With all its loaded drawers and its door open, our 1800 mm cabinet can fall forward. Design the piece that ties its top to a masonry wall.

Take the top's upper surface and rear edge as datum. Two 4 mm screws with 12 mm washers go down into the top, 40 mm in from the rear edge and 20 mm apart. One 5 mm screw enters the wall 25 mm above the surface, midway between them, so that a driver clears the top. Because of skirting boards, the wall may be anywhere from 0 to 25 mm behind the rear edge, and the customer sets this on the spot.

The wall screw must hold a pull of 270 N without the piece yielding. It stands in a steamy room, in sight, on a white cabinet. We need 6,000 a year.

An angle does this in one piece: a foot on the top and an upright against the wall. I blank it from 3 mm S235 strip, 40 mm wide, with its holes in the same stroke, then bend it and paint it white.

The foot is 75 mm long. Two slots, 4.5 mm wide with 25 mm between end centres, give the whole range of wall distances. If the foot slips under load, the slot ends catch the screws.

The upright is 35 mm high, with a 5.5 mm hole at 25. At 270 N the bend sees 270 × 25 = 6,750 N·mm. The section modulus is 40 × 3² / 6 = 60 mm³, so the stress is about 110 MPa against a yield of 235.

The inside bend radius equals the thickness, 3 mm. The slots start more than 30 mm from the bend, so bending doesn't distort them. Exposed corners are rounded to 3 mm.

The part in OpenSCAD (millimetres):

```openscad
// Anti-tip strap. z = 0 is the top's upper surface; y = 0 is the wall's face,
// and the top's rear edge lies 0 to 25 mm in front of it, towards -Y.

$fn = 96;
eps = 0.01;

STRAP_W = 40;
STRAP_T = 3;
STRAP_R = 3;
STRAP_FOOT = 75;
STRAP_H = 35;
STRAP_REACH = 25;
STRAP_SCREW_X = 10;   // from the top's middle
STRAP_SCREW_IN = 40;  // from the top's rear edge
WALL_HOLE_Z = 25;
WALL_HOLE_D = 5.5;
CLEAR_4 = 4.5;
HANDS = [-1, 1];

function strap_screws(rear) =
    [for (hand = HANDS) [hand * STRAP_SCREW_X, rear - STRAP_SCREW_IN]];

bend = STRAP_R + STRAP_T;

// Arc about the centre of the bend, from angle a to angle b
function bend_arc(r, a, b) =
    let (n = $fn / 4)
    [for (i = [0:n])
        let (t = a + (b - a) * i / n)
        [-bend + r * cos(t), bend + r * sin(t)]];

module profile() {
    polygon(concat(
        [[-STRAP_FOOT, 0]],
        bend_arc(bend, -90, 0),
        [[0, STRAP_H], [-STRAP_T, STRAP_H]],
        bend_arc(STRAP_R, 0, -90),
        [[-STRAP_FOOT, STRAP_T]]
    ));
}

// Waste outside a rounded corner; the sharp corner is at the origin
module corner_waste() {
    linear_extrude(STRAP_T + 2 * eps)
        translate([-STRAP_R, -STRAP_R])
            difference() {
                square(STRAP_R + eps);
                circle(STRAP_R);
            }
}

module strap() {
    difference() {
        rotate([90, 0, 90])
            linear_extrude(STRAP_W, center = true)
                profile();

        for (side = [0, 1])
            mirror([side, 0, 0]) {
                // front corner of the foot
                translate([STRAP_W / 2, -STRAP_FOOT, -eps])
                    rotate(-90)
                        corner_waste();
                // top corner at the wall
                translate([STRAP_W / 2, eps, STRAP_H])
                    rotate([90, 0, 0])
                        corner_waste();
            }
    }
}

module slots() {
    for (p = strap_screws(-STRAP_REACH / 2))
        translate([p[0], p[1], -eps])
            linear_extrude(STRAP_T + 2 * eps)
                hull()
                    for (end = [-1, 1])
                        translate([0, end * STRAP_REACH / 2])
                            circle(d = CLEAR_4);
}

module wall_hole() {
    translate([0, eps, WALL_HOLE_Z])
        rotate([90, 0, 0])
            cylinder(d = WALL_HOLE_D, h = STRAP_T + 2 * eps);
}

difference() {
    strap();
    slots();
    wall_hole();
}
```
